Job: stiffen the root of a lifting frame against fore-and-aft bending. The frame is a 10 mm steel plate standing upright on two foot plates, and each leg is 118 mm wide at the foot. One stiffener goes on the front of each leg, 300 a year in all.

Measure from the centre of the foot plate's top, which is also the middle of the leg's thickness. The leg's front face is 5 mm forward. The foot reaches 55 mm forward and 68 mm to each side. M10 bolts stand at ±38 mm sideways and 38 mm forward, with washers of 21 mm; a socket must get onto them. The worst load is a 250 N hand force on a handle 1 m in front of the frame, which puts 125 N·m into each leg. The hall is dusty and indoors.

On its own, the leg's root is only 10 mm deep in the direction that bends: 125 N·m over 1,967 mm³ gives 64 MPa, right at the weld. Depth is what helps, so I stand a closed section in front of it.

A piece of 20 x 20 x 2 mm square steel tube makes the root 30 mm deep and about 4.5 times as stiff. The plate's far face falls to about 19 MPa, and the tube's front sees about 67 MPa. It is sawn square at both ends and welded to leg and foot. A triangular plate would brace only one line of the leg.

At 20 mm wide it leaves 17.5 mm to each bolt's washer, enough for a socket. It is 88 mm tall, so its side welds have length to pass the load into the leg.

CAD program (build123d, mm):

```python
"""Gusset post, drawn about its own axis with its foot at z = 0; the axis stands 15 mm forward of the centre of the foot plate's top."""

from build123d import *

GUSSET, GUSSET_WALL, GUSSET_H = 20, 2, 88
CUT = Mode.SUBTRACT


def oblong(w, h, r=0, at=(0, 0), plane=Plane.XY):
    with BuildSketch(plane) as sketch:
        with Locations(at):
            RectangleRounded(w, h, r) if r else Rectangle(w, h)
    return sketch.sketch


def through(sketch):
    extrude(sketch, amount=200, both=True, mode=CUT)


size = GUSSET
wall = GUSSET_WALL
length = GUSSET_H

with BuildPart() as part:
    extrude(oblong(size, size, 2 * wall), amount=length)
    through(oblong(size - 2 * wall, size - 2 * wall, wall))

result = part.part
```
